Stacked 103 mm high, these sheets form the stator of an eight-pole servo motor and also its outer wall. Dimensions are from the shaft axis.
- Outside: octagon, 126 across flats, standing 0.3 proud of the end brackets all round.
- Inside: a rotor of 79 diameter, which needs a 0.5 mm air gap. The field there is about 0.5 T, at 200 Hz.
- Winding: 36 coils in 36 slots, each slot holding 12 wires of 1.6 mm, two abreast, in two layers. Add a 0.3 liner, a separator 2.5 high between the layers and a 0.8 wedge. Wires are laid in by hand, one at a time.
- Four M5 bolts pass through on a 128 circle, the first 22.5° from the middle of a flat.
- 4.12 million a year.

Over four million a year means a progressive die. M400-50A at 0.5 mm is an ordinary motor grade; a thinner sheet would lose less at 200 Hz but needs more strokes for the same height.

The bore is 80 mm. Each slot is 4.2 wide, which takes two wires and both sides of the liner with 0.4 to spare, and runs from radius 40.8 to 55. Its mouth is 2.2 mm: a 1.6 wire slips through, while the lips hold the wedge.

The narrowest tooth is 3.0 mm and gathers the flux of a 7.0 mm pitch, so it sees 0.5 × 7.0 / 3.0 = 1.2 T. Behind the slots 8 mm of iron remains at the flats, and about 6 mm inside the bolt holes.

The bolt holes are 5.5 mm and sit in the octagon's corners, where the sheet is widest. Only 1.1 mm of sheet is left outside them, the weakest place in the outline. The outer corners are rounded to 2 mm.

The model, in CadQuery:

```python
"""Stator sheet."""

import math

import cadquery as cq

BODY_AF = 126
SHEET_CORNER = 2
TIE_PCD = 128
TIE_ANGLE = 22.5
CLEAR = {3: 3.4, 4: 4.5, 5: 5.5}
SHEET_T = 0.5
STATOR_BORE = 80
SLOTS = 36
SLOT_IN, SLOT_OUT, SLOT_W, SLOT_R, LIP_R, SLOT_MOUTH = 40.8, 55, 4.2, 0.8, 0.3, 2.2


def octagon(across):
    a = across / 2
    b = a * math.tan(math.radians(22.5))
    return [(a, -b), (a, b), (b, a), (-b, a), (-a, b), (-a, -b), (-b, -a), (b, -a)]


def slot_corners():
    """A half-closed slot on +X, from inside the bore."""
    side = [(STATOR_BORE / 2 - 1, SLOT_MOUTH / 2), (SLOT_IN, SLOT_MOUTH / 2), (SLOT_IN, SLOT_W / 2), (SLOT_OUT, SLOT_W / 2)]
    return [(x, -y) for x, y in side] + side[::-1]


slot = (
    cq.Workplane("XY")
    .polyline(slot_corners())
    .close()
    .extrude(SHEET_T)
    .edges("|Z")
    .edges(">Y or <Y")
    .edges("<X")
    .fillet(LIP_R)
    .edges("|Z and >X")
    .fillet(SLOT_R)
)
slots = (
    cq.Workplane("XY")
    .polarArray(0, 0, 360, SLOTS)
    .eachpoint(lambda loc: slot.val().moved(loc))
)

sheet = (
    cq.Workplane("XY")
    .polyline(octagon(BODY_AF))
    .close()
    .extrude(SHEET_T)
    .edges("|Z")
    .fillet(SHEET_CORNER)
    .faces(">Z")
    .workplane(origin=(0, 0, 0))
    .hole(STATOR_BORE)
    .polarArray(TIE_PCD / 2, TIE_ANGLE, 360, 4)
    .hole(CLEAR[5])
    .cut(slots)
)

result = sheet
```
